Teachers open this door by hand to thread welding wire, and shut it against spatter. The wire feeder behind it is 240 mm long; its side stands 95 mm from the middle plane and rises to 191 mm above the feeder's floor, then slopes in to the roof at 223 mm, 53 mm from the middle. Two hinges have their pins 28 mm from the middle, 63 and 182 mm from the rear, and each takes M3 screws 15 mm outboard of the pin at ±16 mm; a latch with a 24 × 38 mm bezel and M3 screws at ±18 mm sits 120 mm from the rear at height 44, and catches behind a fixed strip whose top is at 19 mm. The door rides on a moving robot arm, and 400 are made a year.

The door is lifted by hand and rides on the arm, so it should be light: 3 mm 5052 aluminium, which bends without cracking at an inner radius of one thickness.

One sheet covers side, slope and the edge of the roof. Two bends, of about 53° and 37°, follow the case and stiffen the sheet along its whole length, so it needs no frame.

The 3 mm also gives the hinge screws six turns of M3 thread, so no nuts lie inside near the wire. The latch drops through a window 24.6 × 38.6 mm and is held by two screws in clearance holes.

The lower edge ends 1 mm above the fixed strip. The door keeps spatter out but does not seal.

The model, in CadQuery:

```python
"""Feeder door. x points forward, y to the left and z up. The feeder's rear is at x = -180, its middle plane at y = 0 and its floor at z = 233; the door is on its right, toward -y."""

import math
import cadquery as cq

FEEDER_X = (-180, 60)
FEEDER_Y = 95
FEEDER_Z = (233, 456)
FEEDER_CHAMFER = (42, 32)
HOOD_T = 3
HINGE_Y, HINGE_X, HOOD_TOP = -28, (-117, 2), FEEDER_Z[1] + 0.5
EAVE, RIDGE = FEEDER_Z[1] - FEEDER_CHAMFER[1] + 0.7, FEEDER_Y - FEEDER_CHAMFER[0] + 0.3
SKIRT_TOP = 252  # the door's latch catches behind this strip
HINGE_HOLES = (16, 15)
HINGE_THREAD = 3
LATCH_AT = (-60, -FEEDER_Y - HOOD_T, 277)
LATCH_BEZEL = (24, 38, 2)  # it stands through the door
LATCH_HOLE = 3.4

# The door's section in (y, z): its inner face, then its outer face
slope = math.atan2(HOOD_TOP - EAVE, FEEDER_Y - RIDGE)
inner = [(-FEEDER_Y, SKIRT_TOP + 1), (-FEEDER_Y, EAVE), (-RIDGE, HOOD_TOP), (HINGE_Y - 0.5, HOOD_TOP)]
outer = [
    (-FEEDER_Y - HOOD_T, SKIRT_TOP + 1),
    (-FEEDER_Y - HOOD_T, EAVE + HOOD_T * math.tan((math.pi / 2 - slope) / 2)),
    (-RIDGE - HOOD_T * math.tan(slope / 2), HOOD_TOP + HOOD_T),
    (HINGE_Y - 0.5, HOOD_TOP + HOOD_T),
]

door = (
    cq.Workplane("YZ", origin=(FEEDER_X[0], 0, 0))
    .polyline(inner + outer[::-1])
    .close()
    .extrude(FEEDER_X[1] - FEEDER_X[0])
)

# The inner radius of each bend is one thickness
middle = sum(FEEDER_X) / 2
for corners, radius in ((inner[1:3], HOOD_T), (outer[1:3], 2 * HOOD_T)):
    for y, z in corners:
        door = door.edges("|X").edges(cq.selectors.NearestToPointSelector((middle, y, z))).fillet(radius)

# Threaded holes for the hinges
door = (
    door.copyWorkplane(cq.Workplane("XY", origin=(0, HINGE_Y - HINGE_HOLES[1], HOOD_TOP + HOOD_T)))
    .pushPoints([(x + u * HINGE_HOLES[0], 0) for x in HINGE_X for u in (-1, 1)])
    .hole(HINGE_THREAD, HOOD_T + 2)
)

# The latch's screw holes and window
door = (
    door.copyWorkplane(cq.Workplane("XZ", origin=LATCH_AT))
    .pushPoints([(-18, 0), (18, 0)])
    .hole(LATCH_HOLE, HOOD_T + 1)
)
window = (
    cq.Workplane("XZ", origin=LATCH_AT)
    .rect(LATCH_BEZEL[0] + 0.6, LATCH_BEZEL[1] + 0.6)
    .extrude(-HOOD_T)
    .edges("|Y")
    .fillet(2)
)

result = door.cut(window)
```
